Background: an adapter stays on the robot while its gripper comes off by hand key. This is the adapter's front piece. Datum: its rear face.

- The disc behind has a 54 mm recess; four M6 heads on a 40 mm circle stand 0.5 mm past the datum.
- Its rim has twelve M4 threads on a 70 mm circle, evenly from -7.5 degrees, with 5 mm pegs at 67.5, 127.5, 217.5 and 307.5. An O-ring seals at 58 to 61 mm.
- In front, a flat plate carries a 19.96 mm stud, 9.5 mm deep in this piece. Its 45 degree groove, 2 mm deep, is centred 4.5 mm behind the plate. Clamping must draw it in.
- A 4.1 mm hole in the plate at (0, 17.5) sets its angle.
- The plate hides everything from the front, at most 20 mm ahead.
- A knock brings 16 N m. No water may pass through.
- 300 are needed yearly.

The plate hides the joint from the front, so the clamping has to come from the side. I put a neck on a 6 mm flange, 46 mm across and 10.5 mm long, with a 20 mm socket for the stud. Three M5 cone-point screws go in radially, 11.5 mm above the rear face. That is 0.5 mm behind the groove's middle, so their cones push on its rear flank and pull the stud home.

They stand midway between rim screws, and a straight key passes above the 4 mm heads. At a radius of 23 mm, 16 N m needs about 700 N of clamping. A 4 mm dowel pressed into the neck sets the plate's angle.

The socket is blind, with 3 mm of metal behind it, so no water passes. At the rear a 1.5 mm ring centres the disc, and a 1 mm recess clears the M6 heads. It is turned from 6061-T6, neck first, then drilled and anodised.

CAD program (CadQuery, mm):

```python
"""Tool disc. The tool's half of the adapter, with the neck that takes the gripper's stud."""

import math
import cadquery as cq

LEAD_IN, BREAK = 0.5, 0.3  # chamfers: of pilots, bores and rims; of small holes and thin lands
PILOT_PLAY = 0.04  # aluminium pilots, off the shaft
CLEAR = {3: 3.4, 4: 4.5, 5: 5.5, 6: 6.6}  # ISO 273 medium clearance holes
DRILL_POINT = math.tan(math.radians(20))  # a 140 degree drill's cone, as a share of its radius
PIN_SLIP = 0.1  # a dowel's hole in the piece that comes off
PIN_PRESS = 0.03  # its hole in aluminium is cut by an undersize dowel reamer
DISC_RECESS_D = 54
FLANGE_D, FLANGE_T, NECK_D, NECK_H = 79, 6, 46, 10.5
RIM_PCD = 70
RIM_SCREWS = 12
RIM_START = -7.5
PEG_D = 5
RING_BORE, RING_H, HEAD_ROOM = 51, 1.5, 1  # pilot ring and the recess inside it
SOCKET_D, SOCKET_DEPTH = 20, 10.5  # takes the stud; blind, so that no wash water gets past the adapter's seals
REAR_HOLLOW_D, REAR_HOLLOW = 18, 3  # run-out of the boring tool
SET_D = 5
SET_Z = 11.5
SET_START = 37.5
DOWEL_D = 4
DOWEL_SUNK = 7
DOWEL_Y = 17.5


def circle_points(pcd, count, start):
    angles = [math.radians(start + 360 * k / count) for k in range(count)]
    return [(pcd / 2 * math.cos(a), pcd / 2 * math.sin(a)) for a in angles]


RIM_HOLES = circle_points(RIM_PCD, RIM_SCREWS, RIM_START)
RIM_GAPS = circle_points(RIM_PCD, RIM_SCREWS, RIM_START + 180 / RIM_SCREWS)
PEG_HOLES = [RIM_GAPS[k] for k in (2, 4, 7, 10)]  # one is out of step, so that the tool disc goes on one way only
SET_ANGLES = [SET_START + 120 * k for k in range(3)]
NECK_TOP = FLANGE_T + NECK_H

# flange, neck and socket
disc = (
    cq.Workplane("XY")
    .circle(FLANGE_D / 2).extrude(FLANGE_T)
    .edges("%CIRCLE").chamfer(LEAD_IN)
    .faces(">Z").workplane().circle(NECK_D / 2).extrude(NECK_H)
    .faces(">Z").workplane().hole(SOCKET_D, SOCKET_DEPTH)
    .faces(">Z").edges().chamfer(LEAD_IN)
)

# pilot ring, with the recess inside it
disc = (
    disc.faces("<Z").workplane().circle((DISC_RECESS_D - PILOT_PLAY) / 2).extrude(RING_H)
    .faces("<Z").edges().chamfer(LEAD_IN)
    .faces("<Z").workplane().hole(RING_BORE, RING_H + HEAD_ROOM)
)

# rear hollow
hollow_mouth = cq.selectors.BoxSelector(
    (-REAR_HOLLOW_D, -REAR_HOLLOW_D, HEAD_ROOM - 0.1),
    (REAR_HOLLOW_D, REAR_HOLLOW_D, HEAD_ROOM + 0.1),
    boundingbox=True,
)
disc = (
    disc.faces("<Z").workplane(offset=-(RING_H + HEAD_ROOM))
    .hole(REAR_HOLLOW_D, REAR_HOLLOW - HEAD_ROOM)
    .edges(hollow_mouth).chamfer(LEAD_IN)
)

# rim screws and pegs
disc = disc.cut(cq.Workplane("XY").pushPoints(RIM_HOLES).circle(CLEAR[4] / 2).extrude(FLANGE_T))
disc = disc.cut(cq.Workplane("XY").pushPoints(PEG_HOLES).circle((PEG_D + PIN_SLIP) / 2).extrude(FLANGE_T))

# set screws, from the neck's side into the socket
set_hole = cq.Workplane("YZ", origin=(0, 0, SET_Z)).circle(SET_D / 2).extrude(NECK_D / 2)
for angle in SET_ANGLES:
    disc = disc.cut(set_hole.rotate((0, 0, 0), (0, 0, 1), angle))

# dowel hole in the neck, with its chamfer and the drill's cone
pin_r, pin_depth = (DOWEL_D - PIN_PRESS) / 2, DOWEL_SUNK + 1
pin_hole = (
    cq.Workplane("XZ")
    .polyline([
        (0, 0), (0, -pin_depth - pin_r * DRILL_POINT), (pin_r, -pin_depth),
        (pin_r, -BREAK), (pin_r + BREAK, 0),
    ])
    .close()
    .revolve(360, (0, 0, 0), (0, 1, 0))
    .translate((0, DOWEL_Y, NECK_TOP))
)
disc = disc.cut(pin_hole)

result = disc
```
